- The flipping wedge of a combat robot swings on this pin, through about 80° per lift.
- Positions are from the robot's middle, the same on both sides.
- Bearings in the wedge: 12 mm bore, from 74 to 95.5 mm.
- Fixed brackets: 12 mm reamed holes, from 96 to 99 mm.
- A 2.5 mm washer lies outside each bracket. The pin must stay in under knocks, yet come out quickly by hand, since the wedge is changed between bouts.
- Landings load each side with up to 1,300 N across the pin.
- Dust and grit are normal, and lubrication is a drop of oil.
- One a year, plus what we bend.

It should come out fast and to either side, so it is a plain bar with a spring clip at each end, without head or thread. It is 220 mm long with 1 mm chamfers, so it finds its way through four holes.

The load passes from the middle of a bearing to the bracket over about 13 mm. That gives 1,300 N x 13 mm = 17 N m on a section of 166 mm³, or 102 MPa, which C45 takes easily.

The diameter is 11.92 mm, ground centreless. The 0.08 mm of play lets it slide by hand and tolerates some grit. A 2.4 mm cross hole, 103.2 mm from the middle at each end, takes a 2 mm R-clip with a little end play beyond the washer. The pin is blackened and oiled against rust.

CAD program (OpenSCAD, mm):

```openscad
// Hinge pin.

$fn = 96;

HINGE_D = 12;
HINGE_PLAY = 0.08;
HINGE_L = 220;
CLIP_Y = 103.2;
CLIP_HOLE_D = 2.4;
SIDES = [-1, 1];
eps = 0.01;

r = (HINGE_D - HINGE_PLAY) / 2;
end = HINGE_L / 2;

// A half section of (radius, z) corners, revolved about z.
module spin(profile) {
    rotate_extrude() polygon(profile);
}

difference() {
    spin([[0, -end], [r - 1, -end], [r, 1 - end], [r, end - 1], [r - 1, end], [0, end]]);
    for (side = SIDES)
        translate([0, 0, side * CLIP_Y])
            rotate([0, 90, 0])
                cylinder(d = CLIP_HOLE_D, h = 2 * (r + eps), center = true);
}
```
